In each of a cobot's three large joints, a motor casing needs an end plate that holds the shaft's rear bearing. That makes 900 a year.

Zero is the casing's rear face, 85 mm across with a 68.06 mm bore. Inside this bore the motor's winding, 63 mm across, reaches right up to zero. The bearing is 20 x 32 x 7 mm, lies from 2 to 9 mm above zero, and locates the shaft along its axis. Twelve M4 screws on a 75 mm circle come through the plate and casing and hold the motor in the joint.

On the plate's back sit two more parts. A brake, 66 mm across, bears at 7 mm height; it has a 36 mm centring bore, three M3 screws on a 59 mm circle and presses the bearing's outer ring down. Round it goes a cover, 66.6 mm bore and 86 mm outside, which stands at 6 mm height over the M4 screws and is held by three M3 studs on a 79 mm circle. The brake holds 2.4 Nm. The motor turns at 3750 rpm.

Bearing, casing, brake and cover must all share one axis, so every centring diameter is turned on this one piece. It is 6061, made in two chuckings, then drilled and tapped.

Below, a 68.02 mm spigot enters the casing by 2 mm. It is a ring, 64 mm inside, and within it the underside lies 0.5 mm above zero, so the plate clears the winding by 0.5 mm all round and above. Above, the plate climbs in two steps: 66.56 mm across and 1 mm high for the cover, then 35.96 mm and 2 mm high for the brake. Each part drops over its own step with about 0.04 mm of play.

The bearing's seat is 32 mm across and as deep as the bearing, 7 mm, with a shoulder 2 mm wide and 1.5 mm thick under the outer ring. The brake closes it from above, so no retaining ring is needed. But a bearing of this size may be up to 0.12 mm narrower than its 7 mm, and the brake alone would then leave the outer ring loose by as much. So that ring is also bonded into its seat with medium-strength retaining compound, and held down on the shoulder until this has set. The seat is turned to H7, which leaves the compound a gap of up to 0.036 mm. Over some 600 mm2 the bond holds 1.8 kN even at 3 N/mm2, against a few hundred newtons at most from the joint's gear along the shaft. A worn bearing can still be pressed out.

The cover stands right over the twelve M4 screws, so their heads are sunk 4.1 mm, just below the surface. That leaves 1.9 mm of metal under them. The M3 threads for the cover's studs fall midway between these screws.

The model, in OpenSCAD:

```openscad
// Large rear plate. The casing's rear face, the brief's zero, lies at z = 30.5 here.

$fn = 96;
eps = 0.01;

LEAD = 0.5;  // lead-in chamfer
SLIP = 0.04;
BOND = 0.06;
PILLAR_START = 60;

tie_pcd = 75;
tie_screw = 4;
tie_clear = 4.5;
tie_head = 7;  // ISO 4762
ties = 12;
rear = [20, 32, 7];  // 6804
stator_d = 68;  // frameless motor
plate_d = 86;
plate_w = 6;
brake_d = 66;
brake_pcd = 59;
brake_screw = 3;
pillar_pcd = 79;
pillar_screw = 3;

// levels that follow from the stack
casing_top = 30.5;
cover_z = casing_top + plate_w;
deck_z = cover_z + 1;
plate_top = deck_z + 2;
rear_z = plate_top - rear[2];
cover_bore = brake_d + 0.6;

// The heads lie flush, under the encoder cover's foot.
tie_seat = cover_z - tie_screw - 0.1;
tie_well = tie_head + 0.5;

module circle_of(count, pcd, z, start = 0) {
    for (k = [0 : count - 1])
        rotate([0, 0, start + 360 * k / count])
            translate([pcd / 2, 0, z])
                children();
}

// Drilled down from z = 0, open at the top.
module hole(d, depth) {
    translate([0, 0, -depth])
        cylinder(d = d, h = depth + eps);
}

function toward(from, to, distance) =
    let (a = [from[0], from[1]], b = [to[0], to[1]])
    a + (b - a) * distance / norm(b - a);

// Corner points of an outline; a third number is that corner's chamfer.
function chamfered(points) =
    let (n = len(points))
    [for (i = [0 : n - 1])
        let (p = points[i], before = points[(i + n - 1) % n], after = points[(i + 1) % n])
        each len(p) == 3
            ? [toward(p, before, p[2]), toward(p, after, p[2])]
            : [p]];

// Piloted in the casing; its two steps pilot the encoder cover and the brake.
// The bearing's outer ring is bonded into its seat, H7, against the shoulder, as it may be narrower than the seat is deep.
module plate_section() {
    pilot = (stator_d + BOND - SLIP) / 2;
    outside = plate_d / 2;
    seat = rear[1] / 2;
    step = (cover_bore - SLIP) / 2;
    boss = (rear[1] + 4 - SLIP) / 2;
    polygon(chamfered([
        [seat - 2, casing_top + 0.5],
        [pilot - 2, casing_top + 0.5],
        [pilot - 2, casing_top - 2, 0.3],
        [pilot, casing_top - 2, LEAD],
        [pilot, casing_top],
        [outside, casing_top, 0.3],
        [outside, cover_z, 0.3],
        [step, cover_z],
        [step, deck_z, 0.3],
        [boss, deck_z],
        [boss, plate_top, 0.3],
        [seat, plate_top, LEAD],
        [seat, rear_z],
        [seat - 2, rear_z]
    ]));
}

module rear_plate() {
    difference() {
        rotate_extrude($fn = 240) plate_section();
        circle_of(ties, tie_pcd, cover_z, 180 / ties) {
            hole(tie_clear, plate_w + eps);
            hole(tie_well, cover_z - tie_seat);
        }
        circle_of(3, pillar_pcd, cover_z, PILLAR_START)
            hole(pillar_screw, plate_w + eps);
        circle_of(3, brake_pcd, deck_z)
            hole(brake_screw, deck_z - casing_top);
    }
}

rear_plate();
```
